Two of these wheels, one either side of a central arm, run on the inside of a rubber track and carry a tracked carrier. From the track's middle plane outward, the guide horns fill 12 to 24 mm, the arm's fixed housing ends at 27 mm and the belt ends at 65 mm; the belt's inner face is 54 mm below the axle. The turning axle is 20 mm in diameter and ends at 37.5 mm, the bearing's inner ring (27 mm outside) has its face at 21 mm, and an M10 end screw with a 32 x 5 mm washer holds each wheel, the outer one under a pressed cap with a 56 mm spigot, the inner one without a cap. A pair carries up to 2,900 N, at times on one wheel alone, in grit and water. We need 1,600 a year, sixteen to a machine.

Grit between belt and wheel wears the tread, and sixteen wheels add up in mass. I turn them from 6061-T6 and hard anodise them.

The tread is 108 mm in diameter, to suit the axle's height, and runs from 28 to 55 mm. That clears the horns by 4 mm, the housing by 1 mm and the belt's edge by 10 mm. Chamfers of 2 mm ease its edges.

A 26 mm nose reaches in to 21 mm and bears on the bearing's inner ring only. The counterbore's floor is at 38 mm, 0.5 mm beyond the axle's end, so the washer clamps the wheel and not the axle. The bore is then 17 mm long, of which the axle fills about 15 mm between chamfers, and 2,900 N on one wheel presses it with 2,900 / (20 x 15) = 9.7 MPa on average.

The 56 mm counterbore takes the cap. An 88 mm dish, 7 mm deep, takes weight out of the face.

CAD program (build123d, mm):

```python
"""Road wheel."""

from build123d import *

LEAD_IN = 0.8
PAIR_IN, PAIR_OUT = 28, 55
DISH_DEEP, RIM_CHAMFER = 7, 2
WHEEL_D, WHEEL_DISH = 108, 88
WHEEL_CAP_SEAT = 56
HUB_FACE = 38  # floor of a wheel's counterbore
BEARING_OUT = 21
WHEEL_COLLAR = 26
BEARINGS = {6902: (15, 28, 7), 6004: (20, 42, 12), 6205: (25, 52, 15), 6006: (30, 55, 13)}  # ISO 15: bore, outside, width; all have two rubber seals


def rod(d, low, high, at=(0, 0), mode=Mode.ADD):
    """A round length along z."""
    with Locations((*at, (low + high) / 2)):
        Cylinder(d / 2, abs(high - low), mode=mode)


def bore(d, low, high, at=(0, 0)):
    rod(d, low, high, at, Mode.SUBTRACT)


def rims_of(piece, rims):
    """The circular edges on the z axis that are named by (diameter, height)."""
    circles = piece.edges().filter_by(GeomType.CIRCLE)
    return [e for e in circles for d, z in rims if abs(2 * e.radius - d) < 0.005 and (e.arc_center - Vector(0, 0, z)).length < 0.005]


def lead_in(piece, *rims, size=LEAD_IN):
    chamfer(rims_of(piece, rims), size)


d = WHEEL_D
dish = WHEEL_DISH
cap_seat = WHEEL_CAP_SEAT
collar = WHEEL_COLLAR
bearing = 6004

hole, floor = BEARINGS[bearing][0], PAIR_OUT - DISH_DEEP
with BuildPart() as wheel:
    rod(d, PAIR_IN, PAIR_OUT)
    rod(collar, BEARING_OUT, PAIR_IN)
    bore(dish, floor, PAIR_OUT)
    bore(cap_seat, HUB_FACE, floor)
    bore(hole, BEARING_OUT, HUB_FACE)
    lead_in(wheel, (d, PAIR_IN), (d, PAIR_OUT), (dish, PAIR_OUT), size=RIM_CHAMFER)
    lead_in(wheel, (cap_seat, floor), (hole, BEARING_OUT), size=0.5)

result = wheel.part
```
